This piece sets the width of a hip exoskeleton's back frame. It slides out of a fixed sleeve by 30 mm, in steps of 10, and carries a folding arm at its end. Distances run along the sleeve from its middle, with the slide fully in. The sleeve's bore is a flat oval, 31.12 x 13.12 mm with 6.06 mm corners, and its mouth is at 89 mm. A cable hole takes up the first 7.5 mm.

Two lock pegs, 4 mm thick, enter from the rear face at 65 and 75 mm and reach 1.8 mm in. A 2.5 mm stop screw stands 1 mm into the front face's side at 47 mm. At 92 mm the arm's joint begins, with a spigot 14 mm long and 28.3 x 10.3 mm. Cable plugs of 10.2 x 5.2 mm must pass through. Worst load is 53 N m of twist, outdoors; we need 20,000 a year.

The sleeve's flat oval already stops rotation, so the slide is a tube of the same shape, 31 x 13 mm. It is sawn from 7075-T6 tube and milled all round, because an extruded surface would not hold the play. That is 0.12 mm as cut, and hard anodising takes up part of it and resists wear.

It is 83 mm long, from 9 to 92 mm, so it clears the cable hole and keeps 50 mm in the sleeve at full width. The wall is 2 mm, which leaves 27 x 9 mm for the plugs. The outer 14.5 mm is opened to a 1.3 mm wall as a socket, where the spigot is bonded.

Five 4.4 mm holes at 10 mm pitch give the two pegs four positions. A groove 1.2 mm deep, with 30 mm of travel, runs over the stop screw. It is blind, so the tube stays closed: even with 0.8 mm left under it, 53 N m makes about 112 MPa of shear.

The part in CadQuery (millimetres):

```python
"""Width slide."""

import cadquery as cq

TUBE_W, TUBE_T, TUBE_R, TUBE_WALL = 31, 13, 6, 1.3
BAR_HALF = 92
KNUCKLE_SPIGOT = 14
SLIDE_L, SLIDE_WALL, SLIDE_TRAVEL, SLIDE_STEP, SLIDE_LEAD_IN = 83, 2, 30, 10, 0.5  # 50 stay in the sleeve at full width
STOP_SCREW_X = 47
STOP_GROOVE = (2.7, 1.2)
LOCK_X = 70
INDEX_HOLE = 4.4


def tube_section(less=0.0):
    """The slide's flat oval, smaller all round by less."""
    return cq.Sketch().rect(TUBE_W - 2 * less, TUBE_T - 2 * less).vertices().fillet(TUBE_R - less)


def across(x):
    return cq.Workplane("YZ", origin=(x, 0, 0))


INDEX_SPOTS = [(LOCK_X + SLIDE_STEP / 2 - k * SLIDE_STEP, 0) for k in range(SLIDE_TRAVEL // SLIDE_STEP + 2)]  # none stops at the sleeve's mouth
SLIDE_SOCKET = KNUCKLE_SPIGOT + 0.5

start, (groove_w, groove_deep) = BAR_HALF - SLIDE_L, STOP_GROOVE
bore = across(start).placeSketch(tube_section(SLIDE_WALL)).extrude(SLIDE_L)
socket = across(BAR_HALF - SLIDE_SOCKET).placeSketch(tube_section(TUBE_WALL)).extrude(SLIDE_SOCKET)  # the socket for the joint's spigot
index_holes = cq.Workplane("XY").pushPoints(INDEX_SPOTS).circle(INDEX_HOLE / 2).extrude(TUBE_T)
stop_groove = (
    cq.Workplane("XY", origin=(0, 0, -TUBE_T / 2))
    .center(STOP_SCREW_X - SLIDE_TRAVEL / 2, 0)
    .slot2D(SLIDE_TRAVEL + groove_w, groove_w)
    .extrude(groove_deep)
)

slide = (
    across(start)
    .placeSketch(tube_section())
    .extrude(SLIDE_L)
    .faces("<X")
    .edges()
    .chamfer(SLIDE_LEAD_IN)
    .cut(bore)
    .cut(socket)
    .cut(index_holes)
    .cut(stop_groove)
)

result = slide
```
